This is the upper shell of a drone's folding arm, with a motor on its outer end. Origin on the rotor axis at the arm's underside: x outboard, z up. The motor stands at z = 10 on a 13.6 mm base with three M1.4 holes on a 9.6 mm circle, one of them toward +x; its leads go down at x = -6.6, and its shaft, with a 4 mm clip, ends at z = 8.85. It pulls up with 0.8 N at most. The arm turns 110 degrees about a 3.8 mm post at (-77, -4.6), in a body pocket from z = 2.9 to 10.1. The nose of a springy detent leaf, with 50 degree flanks, between z = 7.2 and 10, presses toward the post and should drop 0.4 mm, to 4.9 mm from its axis, at 157.5 and 267.5 degrees from the x axis. A 1.8 mm cover closes the underside and steps up 3 mm at the root. Over a lamp window in it, at x = -27.7, lies a board 22 x 8.4 x 0.8 mm, its underside at z = 3, with two 1.2 mm holes 18 mm apart. Five thin wires run from motor and lamp out past the post. 100,000 a year.

Thrust puts only about 62 N mm on the hinge, so wires, lamp board and knocks set the section more than flight does. I mould an ABS trough, open below, with 1.0 mm walls. It is about 11 mm wide and 8 mm high, with a 2.5 mm ridge along the top for stiffness. At the motor it widens to a round pod of 10 mm radius.

The hub has a 5.4 mm radius, which draft brings to 5.3 mm where the nose runs. Its two notches would leave only 0.6 mm of wall, so a rib stands behind each. A 4.0 mm bore turns on the post. The sleeve around it reaches down to the cover and keeps the wires off the post, and they leave through a gap 2.2 mm high in the hub's rim, wide enough for the whole swing.

The motor is screwed from inside, through the 1 mm roof. Five bosses take the cover's screws. Two pegs with thin tips locate the lamp board and hold it down. Everything draws downward, so the mould needs no slides.

The model, in FreeCAD:

```python
"""Front right arm."""

import math
import FreeCAD as App
import Part
from FreeCAD import Vector

DRAFT = math.tan(math.radians(1))
PLAY = 0.1
PILOT = 1.1
CLEAR = 1.6
BOSS = 3.2
ARM_WALL, COVER, ARM_TOP, RIDGE, ROOT_RISE = 1.0, 1.8, 10.0, 2.5, 3.0
ARM_HALF, POD_R, HUB_R, HUB_SIDE = 5.7, 10.0, 5.4, -4.6
POD_NOSE = (4.8, 7.2)            # centre and radius of the pod's tip
STEP_AT, STEP_RUN, STEP_SLANT = -46.5, 5.0, 36
RIDGE_ENDS = (-57.0, -10.2)
ARM_SCREWS = [(10, 0), (-10.4, 3.1), (-10.4, -3.1), (-45.4, 0)]
ROOT_SCREW = (-66, -1.6)
SCREW_SEAT = 1.0
WINDOW_AT = -27.7
LIGHT_PEGS = 9.0
LIGHT_Z = 3.0
THIN_BOARD = 0.8
POST_BORE = 4.0
SLEEVE = 5.8
LEAD_IN = 0.4
WIRE_GATE = 2.2                  # height of the wires' way out of the hub
DETENT_DEPTH = 0.5
DETENT_RAMP = 50
DETENT_TIP = 0.4
LEAF_GAP = 0.5
ARMS = {
    "front": dict(pivot=(24.2, 38.0), length=77.0, heading=22.5, z=35.5, fold=110, relief=1.2),
    "rear": dict(pivot=(24.4, -29.7), length=79.3, heading=-29.0, z=12.0, fold=115, relief=0),
}
MOTOR_PCD = 9.6
UP = Vector(0, 0, 1)


def chain(turns):
    """A closed wire from turns (start, middle, end), joined by straight lines."""
    edges = []
    for (start, middle, end), following in zip(turns, turns[1:] + turns[:1]):
        if middle is not None:
            edges.append(Part.Arc(start, middle, end).toShape())
        edges.append(Part.LineSegment(end, following[0]).toShape())
    return Part.Wire(edges)


def corners(points, inset=0.0):
    """A polygon of corners (x, y, radius), with its sides moved in by inset."""
    spots = [Vector(p[0], p[1], 0) for p in points]
    hand = math.copysign(1, sum(a.cross(b).z for a, b in zip(spots, spots[1:] + spots[:1])))
    turns = []
    for k, here in enumerate(spots):
        a, b = (here - spots[k - 1]).normalize(), (spots[(k + 1) % len(spots)] - here).normalize()
        tip = here + Vector(-a.y - b.y, a.x + b.x, 0) * (hand * inset / (1 + a.dot(b)))
        if len(points[k]) < 3 or not points[k][2]:
            turns.append((tip, None, tip))
            continue
        angle = math.atan2(a.cross(b).z, a.dot(b)) * hand
        radius = max(points[k][2] - math.copysign(1, angle) * inset, 0.3)
        back = radius * math.tan(abs(angle) / 2)
        middle = tip + (b - a).normalize() * (radius / math.cos(angle / 2) - radius)
        turns.append((tip - a * back, middle, tip + b * back))
    return chain(turns)


def tangent(a, b):
    """The outward normal's angle on the straight from circle a to circle b (x, y, radius; hollow curves negative)."""
    return math.atan2(b[1] - a[1], b[0] - a[0]) - math.acos((a[2] - b[2]) / math.dist(a[:2], b[:2]))


def belt(circles, inset=0.0):
    """An outline that runs anticlockwise round circles, moved in by inset."""
    turns = []
    for k, (x, y, r) in enumerate(circles):
        start, end = tangent(circles[k - 1], circles[k]), tangent(circles[k], circles[(k + 1) % len(circles)])
        sweep = (end - start) % math.tau if r > 0 else -((start - end) % math.tau)
        turns.append(tuple(Vector(x + (r - inset) * math.cos(t), y + (r - inset) * math.sin(t), 0)
                           for t in (start, start + sweep / 2, end)))
    return chain(turns)


def stack(points, levels, outline=corners):
    """A loft of one outline through levels (height, inset)."""
    return Part.makeLoft([outline(points, inset).translated(UP * z) for z, inset in levels], True, True)


def drafted(points, root, tip, draft=DRAFT):
    """An outline drawn from root to tip, narrowing by the draft."""
    return stack(points, [(root, 0), (tip, draft * abs(tip - root))])


def pad(x0, x1, y0, y1, root, tip):
    """A drafted rib or pocket, of the given size at its root."""
    return drafted([(x0, y0), (x1, y0), (x1, y1), (x0, y1)], root, tip, 0.6 * DRAFT)


def pin(x, y, root, tip, d, draft=0.6 * DRAFT):
    """A drafted boss or core pin, d across at its tip."""
    length = abs(tip - root)
    base = Vector(x, y, min(root, tip))
    if not draft:
        return Part.makeCylinder(d / 2, length, base)
    wide = d / 2 + draft * length
    low, high = (wide, d / 2) if tip > root else (d / 2, wide)
    return Part.makeCone(low, high, length, base)


def placed(shape, spot, angle):
    """A copy of a shape, turned about the origin's upright and then moved to spot."""
    return shape.rotated(Vector(0, 0, 0), UP, angle).translated(Vector(spot[0], spot[1], 0))


def polar(r, angle, about=(0, 0)):
    return about[0] + r * math.cos(math.radians(angle)), about[1] + r * math.sin(math.radians(angle))


def arm_outline(end):
    hub = (-ARMS[end]["length"], HUB_SIDE, HUB_R)
    neck, nose = 9.0, (POD_NOSE[0], 0, POD_NOSE[1])
    return [hub, (hub[0] + 18.5, -ARM_HALF - 30, -30), (-12.6, -ARM_HALF - 0.2 - neck, -neck), (0, 0, POD_R), nose, (0, 0, POD_R),
            (-12.6, ARM_HALF + 0.2 + neck, -neck), (-53, ARM_HALF - 0.3 - 60, 60)]


def under_step(lift):
    """All that lies below the arm's cranked underside, when this is raised by lift."""
    run = STEP_RUN
    profile = [(-90, -60), (90, -60), (90, lift), (0, lift), (-run, lift + ROOT_RISE), (-90, lift + ROOT_RISE)]
    wire = Part.makePolygon([Vector(x, -90, z) for x, z in profile + profile[:1]])
    return placed(Part.Face(wire).extrude(Vector(0, 180, 0)), (STEP_AT + lift / 4, 0), STEP_SLANT)


def arm_skin(end, wall=0.0):
    """The upper shell's outside, or the room inside a wall."""
    ridge = [(RIDGE_ENDS[0], -ARM_HALF + 0.4, 1), (RIDGE_ENDS[1], -ARM_HALF + 0.4, 1), (RIDGE_ENDS[1], ARM_HALF - 0.6, 1), (RIDGE_ENDS[0], ARM_HALF - 0.8, 1)]
    crest = [(RIDGE_ENDS[0] + 3.5, -ARM_HALF + 2, 1), (RIDGE_ENDS[1] - 2.5, -ARM_HALF + 2, 1), (RIDGE_ENDS[1] - 2.5, ARM_HALF - 2.1, 1), (RIDGE_ENDS[0] + 3.5, ARM_HALF - 2.2, 1)]
    top = ARM_TOP - wall
    levels = [(COVER - 1, wall - DRAFT), (top - 0.4, wall + (top - 0.4 - COVER) * DRAFT), (top, wall + 0.35)]
    hump = Part.makeLoft([corners(ridge, wall * 1.05).translated(UP * top),
                          corners(crest, wall * 0.6).translated(UP * (top + RIDGE))], True, True)
    return stack(arm_outline(end), levels, belt).fuse(hump)


def detent_angles(end):
    """Where the detent leaf meets the hub, open and folded, in the arm's frame."""
    opened = 180 - abs(ARMS[end]["heading"])
    return opened, opened + ARMS[end]["fold"]


def detent_nose():
    """The outline of a notch, from the leaf's face."""
    height, tip = LEAF_GAP + DETENT_DEPTH, DETENT_TIP / 2
    foot = tip + height / math.tan(math.radians(DETENT_RAMP))
    return [(0, -foot, 0), (height, -tip, 0.3), (height, tip, 0.3), (0, foot, 0)]


def wire_gate(end):
    """The sector in which the wires leave the hub."""
    hub, (opened, folded) = (-ARMS[end]["length"], HUB_SIDE), detent_angles(end)
    edge = [polar(9, opened - 32 + (folded - opened + 44) * k / 3, hub) for k in range(4)]
    return drafted([hub, *edge], COVER + ROOT_RISE - 1, COVER + ROOT_RISE + WIRE_GATE)


def motor_screws():
    return [polar(MOTOR_PCD / 2, 120 * k) for k in range(3)]


def arm_shell(end):
    hub, roof, seat = (-ARMS[end]["length"], HUB_SIDE), ARM_TOP - ARM_WALL, COVER + ROOT_RISE
    shell = arm_skin(end).cut(arm_skin(end, ARM_WALL))
    # Screw bosses and the pegs that hold the light board
    bosses = [pin(x, y, roof + 0.3, 1, BOSS) for x, y in (ARM_SCREWS[0], ROOT_SCREW)]
    bosses.append(pin(*ARM_SCREWS[3], roof + RIDGE + 0.3, 1, BOSS))
    for x, y in ARM_SCREWS[1:3]:
        # The boss's seam is turned into its rib
        bosses.append(pin(x, y, roof + 0.3, 1, BOSS).rotated(Vector(x, y, 0), UP, math.copysign(90, y)))
        bosses.append(pad(x - 0.9, x + 0.9, *sorted((y * 1.3, y * 1.87)), roof + 0.3, 1))
    bosses += [pin(WINDOW_AT + s * LIGHT_PEGS, 0, roof + RIDGE + 0.3, LIGHT_Z + THIN_BOARD, 2.0) for s in (1, -1)]
    shell = shell.fuse(bosses)
    shell = shell.fuse([pin(WINDOW_AT + s * LIGHT_PEGS, 0, LIGHT_Z + 1, LIGHT_Z + 0.1, 1.05, 0) for s in (1, -1)])
    shell = shell.cut([under_step(COVER), wire_gate(end)])
    # The sleeve goes down to the cover and keeps the leads off the pivot post; a rib backs each detent notch
    backing = pad(SLEEVE / 2 - 0.4, HUB_R - 0.7, -0.8, 0.8, roof + 0.3, seat + WIRE_GATE + PLAY)
    shell = shell.fuse([pin(*hub, roof + 0.3, seat, SLEEVE, 0.52 * DRAFT)]
                       + [placed(backing, hub, angle) for angle in detent_angles(end)])
    shell = shell.cut([pin(*hub, ARM_TOP + 1, seat - 1, POST_BORE, 0),
                       pin(*hub, ARM_TOP + PLAY, ARM_TOP - LEAD_IN, POST_BORE - 0.2, 1)])
    shell = shell.cut([pin(x, y, 0, SCREW_SEAT + 6, PILOT, 0.5 * DRAFT) for x, y in ARM_SCREWS]
                      + [pin(*ROOT_SCREW, 0, roof, PILOT, 0.5 * DRAFT)])
    # Detent notches, and the motor's screw, shaft and lead holes
    notch = stack(detent_nose(), [(COVER + ROOT_RISE, 0), (ARM_TOP + 1, 0)])
    shell = shell.cut([placed(notch, polar(HUB_R + LEAF_GAP, angle, hub), angle + 180) for angle in detent_angles(end)])
    floor = roof - 1.5
    holes = [Part.makeCylinder(2.6, 4, Vector(0, 0, floor))]
    holes += [Part.makeCylinder(CLEAR / 2, 4, Vector(x, y, floor)) for x, y in motor_screws()]
    slot = belt([(-6.6, -0.6, 1.2), (-6.6, 0.6, 1.2)]).translated(UP * floor)
    holes.append(Part.Face(slot).extrude(UP * 4))
    return shell.cut(holes).removeSplitter()


result = arm_shell('front')
Part.show(result)
```
